When the slider of a ball-guided slide is drawn out of its rails, nothing holds the outer row of balls in its track. A retainer must keep them in. It stays on in service and comes off when balls are renewed.

Datum: the slider's middle, x along it, y outwards, everything at the height of the ball centres.
- Balls of 4 mm lie between x ±30.5; their outer sides reach y 18.0 when running.
- A plastic cap at each end has a 0.75 mm hole at x ±37.2, running inwards from y 17.0, 4 mm deep.
- Tongues on the caps reach y 18.65, out to x ±35.7.
- In service the retainer travels in a slot of the rail, 1.5 high, with a half-round bottom that reaches y 19.7.

It must not touch running balls or the rail. 800 are needed a year.

A straight wire with a leg bent at each end is enough: it spans the row and hooks into the two caps. Hard-drawn 304 keeps its shape and does not rust in a slot that may lose its grease.

The wire is 0.8 mm thick, 0.05 more than the holes, so the plastic grips the legs and no other fastening is needed. The legs end at y 13.5, which puts 3.5 mm of each in its hole and leaves 0.5 mm at the bottom.

The long run is centred on y 19.1. Its inner side is then 0.7 mm clear of the running balls and just outside the tongues, and its outer side is 0.2 mm from the bottom of the slot. In height it has about 0.33 mm on either side.

The bends have a 1.2 mm centreline radius. They begin at x 36.0, beyond the ends of the tongues.

CAD program (FreeCAD, mm):

```python
"""E retaining wire. z = 0 lies 11 mm below the ball centres, at the underside of the slide."""

import math

import FreeCAD as App
import Part
from FreeCAD import Vector

SADDLE_HALF = {"A": 37, "B": 22.5, "C": 31.5, "D": 75, "E": 30.5}
E_BALL_Z = 11
E_WIRE = 0.8
E_WIRE_Y = 19.1
E_WIRE_X = 6.7
E_WIRE_BEND = 1.2
E_WIRE_TIP = 13.5

half = SADDLE_HALF["E"] + E_WIRE_X
bend_x = half - E_WIRE_BEND
bend_y = E_WIRE_Y - E_WIRE_BEND
bend_mid = E_WIRE_BEND * math.sqrt(0.5)

start = Vector(-half, E_WIRE_TIP, E_BALL_Z)
left_low = Vector(-half, bend_y, E_BALL_Z)
left_mid = Vector(-bend_x - bend_mid, bend_y + bend_mid, E_BALL_Z)
left_top = Vector(-bend_x, E_WIRE_Y, E_BALL_Z)
right_top = Vector(bend_x, E_WIRE_Y, E_BALL_Z)
right_mid = Vector(bend_x + bend_mid, bend_y + bend_mid, E_BALL_Z)
right_low = Vector(half, bend_y, E_BALL_Z)
end = Vector(half, E_WIRE_TIP, E_BALL_Z)

path = Part.Wire([
    Part.LineSegment(start, left_low).toShape(),
    Part.Arc(left_low, left_mid, left_top).toShape(),
    Part.LineSegment(left_top, right_top).toShape(),
    Part.Arc(right_top, right_mid, right_low).toShape(),
    Part.LineSegment(right_low, end).toShape(),
])
profile = Part.Wire([Part.makeCircle(E_WIRE / 2, start, Vector(0, 1, 0))])
wire = path.makePipeShell([profile], True, False)

result = wire
Part.show(result)
```
